Design the propeller of an electric boat motor that pulls 311 N at 1,700 rpm from 4.5 N m, 5.4 N m at most. Distances run along the shaft from the drive pin.

- Shaft: 10 mm, with an M8 thread from 20 to 39 mm behind the pin. It turns anticlockwise, seen from behind.
- Drive pin: 4 mm, 26 mm long, across the shaft. It takes torque and forward thrust.
- Behind the propeller go a ring of 22 x 5 mm, a washer and a lock nut, 16 mm in all.
- The pod is 100 mm across and ends 22 mm ahead of the pin. Two bolt heads stand 5 mm out of it, reaching a radius of 44.5 mm. A 30.4 mm seal housing ends 7 mm ahead of the pin.
- It meets sand, weed and stumps in salt water, and owners replace it themselves.
- Limit: 320 mm across.
- 20,000 a year.

At this thrust a large, slow disc saves battery, so the blades reach 297 mm across with 90 mm pitch. Salt water and the volume favour moulding in PA6-GF30. The two blades don't overlap, so the mould opens straight along the shaft.

Each blade carries 156 N at about 104 mm radius, or 8.6 N m at the hub. The root is 5.6 mm thick and 59 mm long, which gives about 53 MPa. A sharp corner at the hub would about double the stress there, to the strength of wet PA6-GF30 (about 100 MPa). Each root therefore has a 4 mm fillet on both faces, which holds the peak to about 1.3 times, or 69 MPa. The fillets run out toward the blade's edges, where the stress is low. Edges are 1.4 mm thick, and the tips sweep back to shed weed.

The hub is 98 mm across, continuing the pod's line. It is hollow in front, so it turns round the bolt heads with 1.8 mm to spare. Six ribs tie its shell to the middle.

A slot open to the front takes the drive pin. Its floor pushes the pin forward, so thrust never reaches the nut. At the rear a 26 mm recess hides ring, washer and nut from weed and line.

CAD program (build123d, mm):

```python
"""Propeller. x runs forward along the shaft, and the drive pin is at x = -210."""

import math
from build123d import *

DRAFT = 1
PROP_SHAFT_D = 10
DRIVE_PIN_AT, DRIVE_PIN = -210, (4, 26)
HUB_FRONT, HUB_REAR, HUB_WIDEST, HUB_R, HUB_WALL = -190, -249, -227, 49, 3.5
PROP_BOSS = -207
PROP_SEAT = -232
NUT_RECESS = 26
BLADE_EDGE = 1.4
PROP_PITCH = 90  # with these blades it gives 311 N at 1700 rpm from 4.5 N m
BLADE_PLAN = [(30, -22, 34, -227, 5.6), (50, -19, 38, -227, 5.6), (70, -15, 39, -227, 5.1), (88, -13, 37, -227.5, 4.6), (104, -14, 32, -228, 4.1),
              (118, -17, 24, -229, 3.6), (129, -21, 14, -230.5, 3.2), (137, -25, 2, -234, 2.8), (142.5, -28, -10, -239, 2.4), (146, -27, -20, -244, 2)]
ROOT_FILLET = [(-20, 1.5), (-15, 2.75), *((turn, 4) for turn in range(-10, 31, 5)), (35, 2.75), (40, 1.5)]  # angle about the shaft, and radius
ROOT_SINK = (0.1, 0.2)  # the fillets start so far inside the blade and the hub, to join them cleanly
CUT, KEEP = Mode.SUBTRACT, Mode.INTERSECT
SIDES = (1, -1)


def tan(degrees):
    return math.tan(math.radians(degrees))


def around(points):
    return zip([points[-1], *points[:-1]], points, [*points[1:], points[0]])


def outline(points):
    """A face from corners (u, v) or (u, v, radius)."""
    runs = []
    for before, here, after in around(points):
        corner, radius = Vector(*here[:2]), here[2] if len(here) > 2 else 0
        back, on = (Vector(*before[:2]) - corner).normalized(), (Vector(*after[:2]) - corner).normalized()
        half = math.radians(back.get_angle(on)) / 2
        reach = radius / math.tan(half)
        runs.append([corner + back * reach, corner + (back + on).normalized() * (radius / math.sin(half) - radius), corner + on * reach] if radius else [corner])
    edges = []
    for _, run, following in around(runs):
        if len(run) == 3:
            edges.append(Edge.make_three_point_arc(*run))
        if (run[-1] - following[0]).length > 1e-6:
            edges.append(Edge.make_line(run[-1], following[0]))
    return Face(Wire(edges))


def inset(points, by):
    """The corners of an outline that lies so far inside another."""
    way = math.copysign(1, sum(a[0] * b[1] - b[0] * a[1] for _, a, b in around(points)))
    moved = []
    for before, here, after in around(points):
        a, b = ((Vector(*q[:2]) - Vector(*p[:2])).normalized() for p, q in ((before, here), (here, after)))
        shift = Vector(-a.Y - b.Y, a.X + b.X) * (way * by / (1 + a.dot(b)))
        radius = here[2] if len(here) > 2 else 0
        moved.append((here[0] + shift.X, here[1] + shift.Y, radius and max(radius - by * way * math.copysign(1, a.cross(b).Z), 0.3)))
    return moved


def rectangle(u0, u1, v0, v1, radius=0):
    return [(u0, v0, radius), (u1, v0, radius), (u1, v1, radius), (u0, v1, radius)]


def faceted(*levels):
    """A ruled loft through outlines, each given as (plane, corners)."""
    return Solid.make_loft([plane * outline(points).outer_wire() for plane, points in levels], ruled=True)


def drafted(points, start, end, draft=DRAFT, on=Plane.XY):
    """An outline extruded from one height to another, narrowing by the draft as it goes."""
    if not draft:
        return Solid.extrude(on.offset(start) * outline(points), on.z_dir * (end - start))
    return faceted((on.offset(start), points), (on.offset(end), inset(points, abs(end - start) * tan(draft))))


def peg(d, start, end, draft=0, at=(0, 0), on=Plane.XY):
    """A boss or hole that is d across at its start and narrows by the draft toward its end."""
    foot, length = Plane(on.from_local_coords((*at, start)), x_dir=on.x_dir, z_dir=on.z_dir * math.copysign(1, end - start)), abs(end - start)
    return Solid.make_cone(d / 2, d / 2 - length * tan(draft), length, foot) if draft else Solid.make_cylinder(d / 2, length, foot)


def turned_along_x(points):
    """Corners (x, radius) revolved about x."""
    return Solid.revolve(outline(points), 360, Axis.X)


ALONG = Plane.YZ  # sketches across the pod; they extrude toward its nose


def blade_row(z, y0, y1, x, thick):
    half = PROP_PITCH * (math.atan(y1 / z) - math.atan(y0 / z)) / (4 * math.pi)
    return z, y0, x - half, y1, x + half, thick


BLADE_ROWS = [blade_row(*row) for row in BLADE_PLAN]


def blade():
    """Lens-shaped sections from the root to the swept tip."""
    wires = []
    for z, y0, x0, y1, x1, thick in BLADE_ROWS:
        faces = [[Vector(x0 + (x1 - x0) * s + side * (BLADE_EDGE + (thick - BLADE_EDGE) * 4 * s * (1 - s)) / 2, y0 + (y1 - y0) * s, z) for s in (0, 0.5, 1)[::side]] for side in SIDES]
        wires.append(Wire([edge for face, other in (faces, faces[::-1]) for edge in (Edge.make_spline(face, parameters=[0, 1, 2]), Edge.make_line(face[-1], other[0]))]))
    return Solid.make_loft(wires)


def root_fillet():
    """A flared foot that fillets both faces of a blade into the hub. Its sections pass through the shaft's axis."""
    body, foot, levels = blade(), HUB_R - ROOT_SINK[1], []
    for turn, radius in ROOT_FILLET:
        across, up = math.sin(math.radians(turn)), math.cos(math.radians(turn))
        y, z = (foot + radius) * across, (foot + radius) * up
        faces = [v.X for v in body.intersect(Edge.make_line((HUB_REAR, y, z), (HUB_FRONT, y, z))).vertices()]  # where a line along the shaft enters and leaves the lofted blade
        middle, half = (max(faces) + min(faces)) / 2, (max(faces) - min(faces)) / 2 - ROOT_SINK[0]
        side = [(half + radius, HUB_R - 1), (half + radius, foot), (half, foot, radius), (half, foot + radius)]
        corners = [(middle + p[0], *p[1:]) for p in side] + [(middle - p[0], *p[1:]) for p in reversed(side)]
        levels.append((Plane((0, 0, 0), x_dir=(1, 0, 0), z_dir=(0, -up, across)), corners))
    return faceted(*levels)


def hub_room(wall):
    return turned_along_x([(HUB_FRONT + 1, 0), (HUB_FRONT + 1, HUB_R - wall + 0.3), (HUB_REAR + wall + 3, HUB_R - wall - 0.7, 5), (HUB_REAR + wall, 19), (HUB_REAR + wall, 0)])


def nut_recess():
    return peg(NUT_RECESS, PROP_SEAT, HUB_REAR - 1, -DRAFT, on=ALONG)


root = blade().cut(peg(2 * HUB_R - HUB_WALL, HUB_FRONT, HUB_REAR - 5, on=ALONG))
with BuildPart() as ribs:
    add([Rot(angle, 0, 0) * drafted(rectangle(8.5, HUB_R - 2, -1, 1), PROP_BOSS - 6, HUB_REAR, -0.6, ALONG) for angle in (0, 50, 130, 180, 230, 310)])
    add(hub_room(1.5), mode=KEEP)
with BuildPart() as propeller:
    add(turned_along_x([(HUB_FRONT, 0), (HUB_FRONT, HUB_R - 0.35), (HUB_WIDEST, HUB_R), (HUB_REAR + 3, HUB_R - 0.2, 5), (HUB_REAR, 19), (HUB_REAR, 0)]))
    add(hub_room(HUB_WALL - 0.6), mode=CUT)
    add([peg(18, PROP_BOSS, PROP_SEAT, -DRAFT, on=ALONG), peg(NUT_RECESS + 6, PROP_SEAT + 4, HUB_REAR + 2.5, -DRAFT, on=ALONG)])
    add(drafted(rectangle(-5, 5, -16, 16, 3), PROP_BOSS, PROP_SEAT + 2, -0.5, ALONG))
    add(ribs.part.solids())
    add(drafted(rectangle(-2.1, 2.1, -DRIVE_PIN[1] / 2 - 0.4, DRIVE_PIN[1] / 2 + 0.4), PROP_BOSS, DRIVE_PIN_AT - DRIVE_PIN[0] / 2, 0.5, ALONG), mode=CUT)
    add([drafted(rectangle(-1.9, 1.9, side * 9.5, side * 13), DRIVE_PIN_AT - 1, PROP_SEAT + 4, 0.5, ALONG) for side in SIDES], mode=CUT)
    add([nut_recess(), peg(PROP_SHAFT_D + 0.1, PROP_SEAT, PROP_BOSS, -0.5, on=ALONG)], mode=CUT)
    add([Rot(angle, 0, 0) * root_fillet() for angle in (0, 180)])
    add([root, Rot(180, 0, 0) * root])

result = propeller.part
```
